A coffee machine has three drink keys in a row, 25 mm apart, on a console that gets wet. Each works a small switch on a board under the console. Heights are from the board's top face.

- Switch stem: 3.5 mm across, top at 7.3 mm, stroke 0.4 mm. The switch returns the key. Its body's top is at 3.5 mm.
- Board: FR4, 84 x 30 x 1.6 mm, hung from the console by two screws in line with the keys, 25 mm apart, each midway between two keys.
- Console surface at 12.5 mm. Round each stem it has a raised tube, 9.6 mm outside and 7 mm inside, top at 15 mm.
- The switch must click before the key meets a stop, with scatter allowed for; the switch must not bear the whole of a hard push.
- Water on the key must not run down the tube.
- No separate fastener.
- 600,000 a year, three per machine.

The stem is the only thing to hold on to, so the key has a central socket with a 3.41 mm bore that presses onto the 3.5 mm stem. The socket is 6.3 mm across at its root and passes down the 7 mm tube without touching.

The stop is the tube's rim. The key's underside rests 0.7 mm above it: 0.4 mm for the stroke and 0.3 mm for scatter. A hard push must force the switch and its board down by that last 0.3 mm before the console takes the rest. Reckoned as a beam (FR4, 20 GPa), the board bends that far at about 30 N under an outer key, but only at about 190 N under the middle one, so with its screws 25 mm apart the middle switch would bear the whole of a hard push. The designers of the console and the board are therefore asked to move the screws out to 75 mm apart, 37.5 mm to each side of the middle key, and the board's plug 9 mm to one side of the keys' line, clear of them. The board's section has 10.24 mm4, so 0.3 mm then takes 48 x 20,000 x 10.24 x 0.3 / 75³ = 7 N in the middle, and about 23 N at the outer keys. The click itself, at a usual 2 to 2.5 N, then bends the board by about 0.1 mm under the middle key, which leaves 0.2 mm there for scatter. The key's own shape is the same for either spacing.

A skirt 14 mm across hangs outside the tube, so drips land on the console. It ends 0.8 mm above the surface and still clears it by 0.1 mm when pressed.

Acetal suits a small press fit that has to keep its grip. The key is moulded with a 1.6 mm top, and the socket is cored above the stem so that no solid post joins the top. The socket's wall is still 2.0 mm at its root, thicker than the top, so a ring of sink can show there.

The part in CadQuery (millimetres):

```python
"""Key. Its skirt sheds spills past the console's chimney, on which it lands past the switch's stroke"""

from math import radians, tan
import cadquery as cq

DRAFT = 0.6  # degrees; the socket's outside and the core above the stem lean by this
KEY_D = 14
KEY_BOARD_Z = 216
KEY_STROKE = 0.4
KEY_TRAVEL = KEY_STROKE + 0.3  # the key meets its stop only past the switch's stroke
CONSOLE_TOP = 228.5
CHIMNEY_H = 2.5
STEM_D = 3.5
STEM_TOP = 7.3


def stem_socket(top):
    """A post, from a cap's underside down over the stem of a tact switch whose board lies at z = 0."""
    lean = tan(radians(DRAFT))
    stem_r = (STEM_D - 0.09) / 2
    return [
        (0, top),
        (2.4 / 2 - (top - STEM_TOP) * lean, top),
        (2.4 / 2, STEM_TOP),
        (stem_r, STEM_TOP),
        (stem_r, 4.5),
        (6.3 / 2 - (top - 4.5) * lean, 4.5),
        (6.3 / 2, top),
    ]


skirt, under = CONSOLE_TOP + 0.8 - KEY_BOARD_Z, CONSOLE_TOP + CHIMNEY_H + KEY_TRAVEL - KEY_BOARD_Z
cap = [
    (KEY_D / 2 - 1.5, under),
    (KEY_D / 2 - 1.4, skirt),
    (KEY_D / 2, skirt),
    (KEY_D / 2 - 0.1, under + 1.6),
    (0, under + 1.6),
]

result = (
    cq.Workplane("XZ")
    .polyline(stem_socket(under) + cap)
    .close()
    .revolve(360, (0, 0, 0), (0, 1, 0))
    .faces(">Z")
    .edges()
    .fillet(0.8)
)
```
